Bring the light of a small diode up to the face of a control strip. Heights are from the circuit board's surface.

The diode is soldered on the board, 2 x 1.25 mm and about 1 mm high. Above it is a panel with its underside at 6.8 mm, its face at 8.3 mm and a 3 mm hole on the diode's axis. Other parts come no closer than 6 mm to that axis.

The part is dropped in from below while the strip lies upside down, then the board closes over it; nothing else will hold it. It should end about level with the panel's face and look evenly lit. There is no load beyond a fingertip. We need 50,000 a year, and they should stand upright without adjustment.

Clear polycarbonate, moulded in one piece, carries the light and holds itself in place. A 2.8 mm stem fills the hole with 0.1 mm a side and stands 0.1 mm above the face.

Below the panel it widens to a cone, 4.2 mm across at the top and 6.2 mm near the foot. The upper shoulder is too wide for the hole, and the broad foot stands on the board, so that the lens is trapped upright. A pocket 2 mm deep and 4 mm wide at its mouth clears the diode and its solder. Pads for a diode of this size reach about 1.6 mm from the axis and the pocket 2 mm. A pocket only as wide as the stem would reach 1.4 mm, and the foot would stand on solder, not on the board. The foot is 6 mm across, which keeps a wall of 1 mm round the pocket.

The mould parts 1 mm above the foot, with the gate on that rim. Its scar then points sideways, away from both the light's path and the face that stands on the board.

With both ends clear and flat, the eye would see the diode as a bright dot, not an evenly lit disc. The mould therefore leaves the top of the stem finely matt. That face is 7.4 mm above the diode, far enough for the light to spread over its 2.8 mm.

I leave no play in the 6.8 mm height. The parts around it will vary by perhaps 0.15 mm, so some lenses may sit slightly loose or tight; that needs checking on first parts.

CAD program (CadQuery, mm):

```python
"""Lamp lens, upright; z = 0 lies 10.5 mm above the circuit board's surface."""

import cadquery as cq

STRIP_DEEP = 2.2
LAMP_D = 2.8
STRIP_UNDER = -3.7
STRIP_BOARD = -10.5
LENS_RIM = STRIP_BOARD + 1  # the lens is parted and gated here, clear of the board that its foot stands on

r = LAMP_D / 2
# A section (r, z), revolved about z.
# The pocket clears the diode's solder; the mould leaves the top face finely matt.
lens = (
    cq.Workplane("XZ")
    .polyline([
        (0, 0.1 - STRIP_DEEP), (r, 0.1 - STRIP_DEEP), (r, STRIP_UNDER), (2.1, STRIP_UNDER), (3.1, LENS_RIM),
        (3, STRIP_BOARD), (2, STRIP_BOARD), (1.9, STRIP_BOARD + 2), (0, STRIP_BOARD + 2),
    ])
    .close()
    .revolve(360, (0, 0, 0), (0, 1, 0))
)

result = lens
```
